Four of these cross the belly of a subsea vehicle and stand it on its two skids; at four vehicles a year that makes 16. Measured from the middle of the deck's underside, the deck reaches 740 mm to each side, 110 mm deep girders run fore and aft at ±505 mm and end against two of the four, and the skids' pads, 170 mm wide, have their tops 335 mm down at ±850 mm. In a hard landing one foot takes 24.5 kN upward; the arch also holds lamps by M10 screws at ±300 and ±420 mm, and lets a 49.6 mm rope guide through at 225 mm, all of them 55 mm down, in sea water.

The feet stand outboard of the deck's edge, so the piece has to be a beam in the middle and a bent leg at each end. One laser-cut 20 mm plate of 5083-H116 aluminium does both with no joint at the bend, and welds to deck, girders and pads.

Its middle is 110 mm deep, level with the girders. Each leg ends in a 140 mm foot, which leaves 15 mm of pad on either side for the weld. The bends have 80 mm radii, so that no sharp corner starts a crack.

The weak spot is at the girders, where 24.5 kN × 345 mm puts roughly 100 MPa on the lower edge, with the deck as upper flange. The girders' welds run down to that edge, and beside a weld 5052, the alloy of the deck, yields at about 80: an arch of it would be overloaded there by a quarter in a hard landing. 5083-H116 yields at 125 or more beside a weld, a quarter above the load. 5356 filler joins it to the 5052 of deck, girders and pads. A hard landing is still to be tested.

Six 50 mm holes along the middle save weight, and one of them takes the rope guide. The 11 mm lamp holes lie beside them on the same line.

CAD program (CadQuery, mm):

```python
"""Arch, drawn lying flat: from the middle of the deck's underside, x runs across the vehicle and y up; z is the plate's thickness."""

import cadquery as cq

SIDES = (-1, 1)
BEAM_T = 20  # 5083-H116 plate, as 5052 would yield beside the girders' welds
LIGHTENING_PITCH = 150
EDGE_BREAK = 0.25  # brushed onto the cut edges that hands and hoses meet
LOWER_Z = 560
LOWER_T = 20
LOWER_Y = 740
UNDER_Z = LOWER_Z - LOWER_T
KEEL_Y = 505
KEEL_H = 110
ARCH_HOLE_D = 50
SKID_Y = 850
SKID_Z = 190
PAD_T = 15
LEG_W = 140
LINE_Y = 225
STERN_LAMP_Y = 300
JET_LAMP_Y = 420
CLEAR = {3: 3.4, 4: 4.5, 5: 5.5, 6: 6.6, 8: 9, 10: 11, 12: 13.5, 16: 17.5, 20: 22}


def symmetric(half):
    """An outline from its right half."""
    return [*half, *[(-x, y) for x, y in reversed(half) if x]]


def row(first, count, pitch=LIGHTENING_PITCH):
    return [first + pitch * k for k in range(count)]


def symmetric_row(*xs):
    return [s * x for x in xs for s in SIDES]


ARCH_HOLES = [(y, -KEEL_H / 2) for y in symmetric_row(STERN_LAMP_Y, JET_LAMP_Y)]  # for the lamps' screws and their key

foot, inner, outer = SKID_Z + PAD_T - UNDER_Z, SKID_Y - LEG_W / 2, SKID_Y + LEG_W / 2
bends = [(KEEL_Y + 60, -KEEL_H), (inner, foot + 60), (outer, foot + 150)]

arch = (
    cq.Workplane("XY")
    .polyline(symmetric([*bends[:2], (inner, foot), (outer, foot), bends[2], (LOWER_Y, 0)]))
    .close()
    .extrude(BEAM_T)
    # the bends are the corners between the feet and the deck
    .edges("|Z")
    .filter(lambda e: foot + 1 < e.Center().y < -1)
    .fillet(80)
)

arch = (
    arch.faces(">Z")
    .workplane(origin=(0, 0, BEAM_T))
    .pushPoints([(x, -KEEL_H / 2) for x in row(LINE_Y - 4 * LIGHTENING_PITCH, 6)])
    .hole(ARCH_HOLE_D)
    .pushPoints([(x, -90) for x in symmetric_row(690)] + [(x, -190) for x in symmetric_row(810)])
    .hole(90)
)

# the cut edges on both faces of the plate
arch = arch.faces("|Z").edges().chamfer(EDGE_BREAK)

arch = (
    arch.faces(">Z")
    .workplane(origin=(0, 0, BEAM_T))
    .pushPoints(ARCH_HOLES)
    .hole(CLEAR[10])
)

result = arch
```
